- Fixes a pusher motor's removable cap to a model glider's foam nacelle. It stays in the foam when the motor is changed.
- Datum: the cap's motor face, z along the shaft toward the propeller.
- Foam: flat face at z −8, about 19 mm across, usable to 16 mm deeper, except on one side, square to the cap screws, where a channel for the motor's wires starts about 8 mm from the axis. Glued joint.
- Cap: a cup of 16.8 mm inner diameter, open at z −8, its inner floor at z −2.
- Cap screws: two 2 × 6 mm thread-forming screws, opposite each other, pointing at the axis at z −4.5; heads 9.75 mm from the axis.
- Loads: about 2 N thrust into the foam, 0.037 N m torque, vibration.
- Number needed: 10,000 a year.

Foam can't hold screws, so the anchor spreads the motor's loads into it and offers solid plastic to the cap. Glass-filled nylon keeps the threads firm under vibration, and the part is injection-moulded.

Two crossed fins reach 14 mm into the foam, 13 mm wide and 1.2 mm thick. At 0.037 N m they press on it with about 37 / 1,180 = 0.03 MPa, which the foam bears easily. Their roots have 0.4 mm fillets. A disc of 16.6 mm diameter lies on the foam's face and takes the thrust.

Behind the disc stands a cross that ends at z −2, where the cap's floor seats. It centres the cap with 0.1 mm of clearance. One arm is 4.2 mm wide to hold the screws, with about 1.3 mm of wall beside each hole. The other is 1.4 mm, since it only supports. The screw holes taper from 1.65 to 1.48 mm, so slides can form them.

The part in CadQuery (millimetres):

```python
"""Motor anchor. Glued into the nacelle by two crossed fins; a cross behind its disc seats the motor mount and takes its screws"""

import cadquery as cq

RIGHT, LEFT = 1, -1
DRAFT = 0.75
ROOT_RADIUS = 0.4  # of ribs and bosses
MOUNT_D = 20
MOUNT_WALL = 1.6
MOUNT_THICK = 2
MOUNT_LENGTH = 8
ANCHOR_DISC, ANCHOR_FIN, MOUNT_SCREW_Z, MOUNT_SCREW_SUNK = 1.4, (13, 1.2, 14), -4.5, 0.25

wide, thick, long = ANCHOR_FIN
radius, deck = MOUNT_D / 2 - MOUNT_WALL - 0.1, ANCHOR_DISC - MOUNT_LENGTH

disc = cq.Workplane("XY", origin=(0, 0, -MOUNT_LENGTH)).circle(radius).extrude(ANCHOR_DISC)

cross_profile = (
    cq.Sketch()
    .rect(MOUNT_D, ANCHOR_DISC)
    .rect(4.2, MOUNT_D)
    .circle(radius, mode="i")
    .clean()
)
cross = (
    cq.Workplane("XY", origin=(0, 0, deck))
    .placeSketch(cross_profile)
    .extrude(-MOUNT_THICK - deck, taper=DRAFT)
)

fin_plane = cq.Workplane("YX", origin=(0, 0, -MOUNT_LENGTH))
fins = (
    fin_plane.rect(wide, thick).extrude(long, taper=0.6, combine=False)
    .union(fin_plane.rect(thick, wide).extrude(long, taper=0.6, combine=False))
)

anchor = (
    disc.union(cross)
    .union(fins)
    .edges("%LINE")
    .edges(
        cq.selectors.BoxSelector(
            (-radius, -radius, -MOUNT_LENGTH - 0.01),
            (radius, radius, -MOUNT_LENGTH + 0.01),
        )
    )
    .fillet(ROOT_RADIUS)
)

for side in (RIGHT, LEFT):
    anchor = anchor.cut(
        cq.Workplane(
            obj=cq.Solid.makeCone(
                0.74,
                0.84,
                MOUNT_D / 2 - MOUNT_SCREW_SUNK,
                pnt=cq.Vector(0, 0, MOUNT_SCREW_Z),
                dir=cq.Vector(0, side, 0),
            )
        )
    )

result = anchor
```
